Each claw of a bar gripper is worked by a bought air cylinder that stands between two upright side plates. This part carries the cylinder.

- Side plates: 78 mm apart, give or take 1 mm after welding. Each is 10 mm thick, at least 82 mm wide here, and may be drilled.
- Cylinder: ISO 15552, bore 63, with a 75 mm square end face. It has four M8 threads on a 56.5 mm square and a 45 mm collar that stands out 27 mm round the rod. It sits on top with its rod pointing down.
- Force as the rod pulls in: 2.5 kN, at every grip.
- The cylinder has to come out for service without cutting or grinding.
- Below the collar, the space round the rod must stay free for a 28 mm crosshead.
- 120 a year, in coolant and chips.

The side plates are a weldment, so their gap varies, and the cylinder must be removable. A loose shelf screwed between them answers both. It is 76 mm square, 1 mm narrower than the gap on each side, and shims fill what the weld has left.

It is cut from 15 mm S235. The thickness comes from the edges, which take two M8 threads on each side: 3.5 mm of steel remains above and below each thread. Four screws share 2.5 kN, about 620 N each.

The edge threads stand 14 mm either side of the middle. There they pass between the cylinder's 9 mm screw holes and the central opening. They are 11.5 mm deep, and the drill's tip stops about 3 mm short of that opening.

The opening is 45.4 mm, so the collar centres the cylinder and the crosshead has free passage. The laser cuts the outline and the opening. The holes are drilled and tapped in a jig, and the shelf is painted.

CAD program (build123d, mm):

```python
"""Claw shelf."""

import math
from build123d import *

WELD_PLAY = 0.4
SHIM, SHIM_SCREWS = (50, 15, 1), 28  # picked at assembly to fill a welded fork
CLAW_GAP = 78
CLAW_CYLINDER = (75, 196, 40.5, 56.5, 45, 27, 20, 37, 16, 32)
SHELF_T = 15
SHELF_W = CLAW_GAP - 2 * SHIM[2]
X, Y, Z = Vector(1, 0, 0), Vector(0, 1, 0), Vector(0, 0, 1)
UP = (Align.CENTER, Align.CENTER, Align.MIN)
BOTH = (1, -1)
COARSE = {4: 0.7, 5: 0.8, 6: 1, 8: 1.25, 10: 1.5, 12: 1.75, 16: 2}


def at(origin=(0, 0, 0), z=Z, x=None):
    """A place whose own z, and x if given, point the ways named."""
    if x is None:
        x = Y if abs(Vector(z).normalized().X) > 0.9 else X - Vector(z).normalized() * Vector(z).normalized().X
    return Location(Plane(origin=origin, x_dir=x, z_dir=z))


def corners(side, z=0):
    return [Vector(a * side / 2, b * side / 2, z) for a in BOTH for b in BOTH]


def hole(place, along, d, depth, kind="through", pitch=None):
    """One line of a hole table. kind: through, blind, ream, tap (through a wall), blind tap or mill."""
    return dict(at=Vector(place), along=Vector(along), d=d, depth=depth, kind=kind, pitch=pitch or COARSE.get(d))


def core(h):
    """Tap drill and its depth for a blind thread."""
    return round((h["d"] - h["pitch"]) * 10) / 10, h["depth"] + math.ceil(2 * h["pitch"])


def drill(table):
    """Cuts a hole table into the piece being built."""
    for h in table:
        with Locations(at(h["at"], h["along"])):
            Cylinder(h["d"] / 2, h["depth"], align=UP, mode=Mode.SUBTRACT)
            if h["kind"].startswith("blind"):
                d, depth = core(h) if h["kind"] == "blind tap" else (h["d"], h["depth"])
                Cylinder(d / 2, depth, align=UP, mode=Mode.SUBTRACT)
                with Locations((0, 0, depth)):
                    Cone(d / 2, 0, 0.3 * d, align=UP, mode=Mode.SUBTRACT)


SHELF_HOLES = [*[hole(v, -Z, 9, SHELF_T) for v in corners(CLAW_CYLINDER[3], SHELF_T)],
               *[hole((t * SHIM_SCREWS / 2, s * SHELF_W / 2, SHELF_T / 2), -s * Y, 8, 11.5, "blind tap") for s in BOTH for t in BOTH]]

with BuildPart() as p:
    with BuildSketch():
        Rectangle(SHELF_W, SHELF_W)
        Circle((CLAW_CYLINDER[4] + WELD_PLAY) / 2, mode=Mode.SUBTRACT)
    extrude(amount=SHELF_T)
    drill(SHELF_HOLES)

result = p.part
```
